The floor panel is the base of a small indoor robot chair and carries its wheels and drive electronics. Datum: middle of the front edge, underside; x across, y to the rear.
- Outline 305 wide, 254 deep. Side walls 12 thick stand on it, flush with its sides; a rear wall closes the rear edge, held by 3 mm screws at x -75, 0 and 75 that enter 10 mm.
- Castor plates below, centred at x ±126, y 22, with holes at 30 × 24 for 2.9 mm screws that enter 8.3 mm. Up to 20 N each.
- A gearhead enters each side at y 215, 20 deep and 31 wide at floor level.
- Each motor's mounting plate is screwed to the side edge at y 187 and 243, 7.5 mm deep.
- Driver board on top: holes 37 square, centred at x 1, y 204.
- Controller tray screws at (-90, 35) and (-126, 11.7); lead clip screw at (40, 58).
- 30 a year.

Nearly everything here is screwed on, from above, below and the edges, so I choose 12 mm plywood, routed from the underside. The castor pilots are 9 mm deep and leave 3 mm, so no screw tip shows on top. In the edges, 2 mm pilots run at mid-thickness.

Each gearhead gets a notch 22 mm deep and 36 mm wide. That leaves 2 mm at its inner end and over 2 mm on each side. The corners are R4 for the router.

The side walls are held by three countersunk 3 mm screws each, from below, so the heads lie flush. Between them, two 4 mm dowel holes, 8 mm deep, locate each wall before the glue sets. Dowel and edge holes are drilled in a jig, since the router reaches only one face. The driver, tray and clip pilots go right through and are routed in the same set-up as the outline.

The model, in build123d:

```python
"""Floor."""

from build123d import *

WIDTH = 305
DEPTH = 254
PLY = 12
CLEARANCE = 35
SIDE = WIDTH / 2
WALL_X = SIDE - PLY / 2
WALL_SCREW_Y = (50, 105, 160)
REAR_SCREW_X = (-75, 0, 75)
CLEAR_3, SINK_3, PILOT = 3.2, 6.2, 2
SHORT_PILOT = 12
DOWEL_D = 4
FACE_DEPTH = 8
WALL_DOWEL_Y = (75, 135)
POST = 20
POST_Y = POST / 2
FLOOR_MID = CLEARANCE + PLY / 2
TYRE_D = 100
AXLE_Y, AXLE_Z = 215, TYRE_D / 2
GEARHEAD_LENGTH = 20
NOTCH_WIDTH = 36
NOTCH_DEPTH = GEARHEAD_LENGTH + 2
ROUTER_CORNER = 4
PLATE_SCREWS = [(s * 28, v) for s in (-1, 1) for v in (FLOOR_MID - AXLE_Z, 49)]
CASTOR_X = 126
CASTOR_Y = 22
CASTOR_HOLES = (30, 24)
CASTOR_PILOT = 9
UNO_WIDTH = 53.3
TRAY_HOLES = [(20, 20), *[(u, UNO_WIDTH - POST_Y) for u in (56, 40)]]
TRAY_SCREWS = [TRAY_HOLES[:2], TRAY_HOLES[1:]]  # the first pair is the floor's, clear of the castor's screws; the second is not used here
LOWER_UNO = (-70, 55)
DRIVER_AT = (1, 204)
DRIVER_HOLES = (37, 37)
CLAMP_SCREW = 8
FLOOR_CLAMP = (40, 50)
X, Y, Z = Vector(1, 0, 0), Vector(0, 1, 0), Vector(0, 0, 1)


def facing(point, outward):
    """The place of a screw head or a hole's mouth."""
    return Plane(point, z_dir=outward).location


def corners(size, centre=(0, 0)):
    return [(centre[0] + i * size[0] / 2, centre[1] + j * size[1] / 2) for i in (-1, 1) for j in (-1, 1)]


SIDES = (-1, 1)
WALL_SCREWS = [(s * WALL_X, y) for s in SIDES for y in WALL_SCREW_Y]
CASTOR_SCREWS = [p for s in SIDES for p in corners(CASTOR_HOLES, (s * CASTOR_X, CASTOR_Y))]
DECK_PILOTS = corners(DRIVER_HOLES, DRIVER_AT) + [(LOWER_UNO[0] - u, LOWER_UNO[1] - v) for u, v in TRAY_SCREWS[0]]
DECK_PILOTS += [(FLOOR_CLAMP[0], FLOOR_CLAMP[1] + CLAMP_SCREW)]
REAR_EDGE_HOLES = [((x, DEPTH, PLY / 2), Y, SHORT_PILOT) for x in REAR_SCREW_X]
FLOOR_EDGE_HOLES = REAR_EDGE_HOLES + [((s * SIDE, AXLE_Y + u, PLY / 2), s * X, 9) for s in SIDES for u, v in PLATE_SCREWS if v < 0]
WALL_DOWELS = [(s * WALL_X, y) for s in SIDES for y in WALL_DOWEL_Y]
FLOOR_DOWEL_HOLES = [((x, y, PLY), Z, FACE_DEPTH) for x, y in WALL_DOWELS]


def pilots(holes, d=PILOT):
    """Drills of the given depths, to be taken from a piece."""
    return [Solid.make_cylinder(d / 2, depth + 1, Plane(Vector(mouth) + way, z_dir=-way)) for mouth, way, depth in holes]


with BuildPart() as floor:
    with BuildSketch() as outline:
        Rectangle(WIDTH, DEPTH, align=(Align.CENTER, Align.MIN))
        with Locations([(s * SIDE, AXLE_Y) for s in SIDES]):
            RectangleRounded(2 * NOTCH_DEPTH, NOTCH_WIDTH, ROUTER_CORNER, mode=Mode.SUBTRACT)
        with Locations(DECK_PILOTS):
            Circle(PILOT / 2, mode=Mode.SUBTRACT)
    extrude(outline.sketch, PLY)
    with Locations([facing((x, y, 0), -Z) for x, y in WALL_SCREWS]):
        CounterSinkHole(CLEAR_3 / 2, SINK_3 / 2, PLY, 90)
    add(pilots(FLOOR_EDGE_HOLES + [((x, y, 0), -Z, CASTOR_PILOT) for x, y in CASTOR_SCREWS]), mode=Mode.SUBTRACT)
    add(pilots(FLOOR_DOWEL_HOLES, DOWEL_D), mode=Mode.SUBTRACT)

result = floor.part
```
